Design the floor of a shallow buffer tray for a gel blotting unit, 300 a year. Datum: centre of its top face.

- Four wall bars, 17.5 mm wide, stand on it and form a 254 mm outer square.
- Clamp studs in the walls have heads 11.5 mm across that reach 3 mm below the walls, at (−118.25, 0) and (118.25, ±118.25).
- An electrode plate, 210 × 210 × 2 mm, lies in the middle. M3 screws at (±92.5, ±92.5) reach 6.9 mm below its back and must hold it.
- Its terminal screw at (68.5, 92.5) reaches as deep and carries an M3 nut and a 7 mm spring washer. A 7 × 0.5 mm strip runs from there against the plate's back and leaves its edge at (70.7, 105).

Buffer with 20% methanol must neither leak out nor get behind the plate. The lone left stud pulls up with 25 N against a stack 85 mm wide; bending there stays under 0.1 mm.

Acrylic stands this buffer, insulates and cements to the walls. I rout the floor from 12 mm sheet, 254 mm square. It bends 25 × 76³ / (3 × 3000 × 36,600) = 0.03 mm; 6 mm sheet would bend 0.27 mm and could not take the screws.

A recess 206 mm square and 1 mm deep leaves the plate a 2 mm rim to lie on. Filled with silicone, it seals the plate's back. A round bay, 16 mm across, extends it where the strip leaves.

The corner holes are tapped M3 to 8 mm and drilled to 9.5 mm, so 2.5 mm of floor stays closed below them. The screws grip 5.9 mm of thread. A pocket 12 mm across and 8 mm deep takes the terminal's nut and screw tip. Three more, 12 mm across and 3.2 mm deep, take the studs' heads and place the side walls.

The model, in CadQuery:

```python
"""Base floor. The origin is the centre of its underside; the top face, the brief's datum, is at z = 12."""

from math import atan2, degrees, radians, tan
import cadquery as cq

THICK = 12
BASE, RAIL_W = 254, 17.5
RAIL_AT = (BASE - RAIL_W) / 2
PLATE = 210
SCREW_AT = 92.5
TERMINAL_X = 68.5
M3 = 3
M3_CORE = 2.5
TAP_DEPTH = 8
DRILL_DEPTH = 9.5
BED, BED_T, BED_R = 206, 1, 5  # the plate lies on the rim of a recess that is full of silicone
CATHODE_PLUG_X = 73
SEAL_D = 16
NUT_ROOM = 8
POCKET_D, HEAD_ROOM = 12, 3.2
FIXINGS = [(x, y) for x in (-SCREW_AT, SCREW_AT) for y in (-SCREW_AT, SCREW_AT)]
STUDS = [(-RAIL_AT, 0), (RAIL_AT, RAIL_AT), (RAIL_AT, -RAIL_AT)]
CATHODE_SCREW = (TERMINAL_X, SCREW_AT)
LINK_ANGLE = degrees(atan2(RAIL_AT - SCREW_AT, CATHODE_PLUG_X - TERMINAL_X))
SEAL = (TERMINAL_X + (PLATE / 2 - SCREW_AT) / tan(radians(LINK_ANGLE)), PLATE / 2)  # where the link leaves the plate


def recess():
    """The room of an electrode's bed, below z = 0"""
    return cq.Workplane("XY").rect(BED, BED).extrude(-BED_T).edges("|Z").fillet(BED_R)


def cathode_room():
    """The recess, with a way out for the link and a pocket for the terminal nut"""
    return (
        recess()
        .pushPoints([SEAL])
        .circle(SEAL_D / 2)
        .extrude(-BED_T)
        .pushPoints([CATHODE_SCREW])
        .circle(POCKET_D / 2)
        .extrude(-NUT_ROOM)
    )


floor = (
    cq.Workplane("XY")
    .box(BASE, BASE, THICK, centered=(True, True, False))
    .cut(cathode_room().translate((0, 0, THICK)))
    .faces(">Z")
    .workplane(origin=(0, 0, THICK))
    .pushPoints(FIXINGS)
    .hole(M3, TAP_DEPTH)
    .pushPoints(FIXINGS)
    .hole(M3_CORE, DRILL_DEPTH)
    .pushPoints(STUDS)  # the studs' heads, which also set the side rails
    .hole(POCKET_D, HEAD_ROOM)
)

result = floor
```
